A thermal camera has to stand clear above the plate that carries a boat's other cameras. Datum: the plate's top face, at the hole for the post's screw. The plate is 4 mm thick, and its front edge lies 22 mm ahead of that hole. The camera's base is 96 mm above the datum. Its body is 76 mm wide, 60 deep and 66 high, weighs 380 g, and has a single M6 thread, 14 mm deep, in the middle of its base. An M6 x 110 screw comes up from under the plate and reaches the camera. Waves can shake the masthead at about 10 g, and the camera mustn't rock or turn. It is out in salt spray; 30 a year.

The post is a spacer clamped by one long screw, so its end faces have to keep the camera from rocking. At 10 g the camera pulls with 37 N, 129 mm above the plate: 4.8 N m at the foot. The post's own 250 g add 25 N at 59 mm, or 1.5 N m, which makes 6.3 N m. On a 30 mm foot, 29 mm inside its broken edge, the screw must clamp with at least 1.7 kN so that no side of the foot lifts. An M6 tightened to 7 N m gives nearly 6 kN, over three times that.

Under the camera I want a wider face, so the post has a head 48 mm across and 26 mm high. The same width at the foot would stick out 2 mm past the plate's front edge. A 30 mm shank stays 7 mm inside it.

The post is turned from 6061-T6 bar in one piece, 96 mm long, with both end faces square to the 6.6 mm hole. The screw passes 4 mm of plate and 96 of post, and has 10 mm left for the camera's thread. The outer edges of both ends are broken by 0.5 mm, and the piece is anodised.

The part in OpenSCAD (millimetres):

```openscad
// Camera post.

$fn = 96;

POST_D = 30;
POST_H = 96;
POST_HEAD = [48, 26];  // diameter, height
CLEAR_M6 = 6.6;

POST_NECK = POST_H - POST_HEAD[1];
POST_SHANK = [[POST_D / 2 - 0.5, 0], [POST_D / 2, 0.5], [POST_D / 2, POST_NECK]];
POST_TOP = [[POST_HEAD[0] / 2, POST_H - 0.5], [POST_HEAD[0] / 2 - 0.5, POST_H]];

eps = 0.01;

// A half section (radius, z) revolved about z.
module turned(points) {
    rotate_extrude()
        polygon(points);
}

module post() {
    difference() {
        turned(concat(
            [[0, 0]],
            POST_SHANK,
            [[POST_HEAD[0] / 2, POST_NECK]],
            POST_TOP,
            [[0, POST_H]]
        ));
        translate([0, 0, -eps])
            cylinder(d = CLEAR_M6, h = POST_H + 2 * eps);
    }
}

post();
```
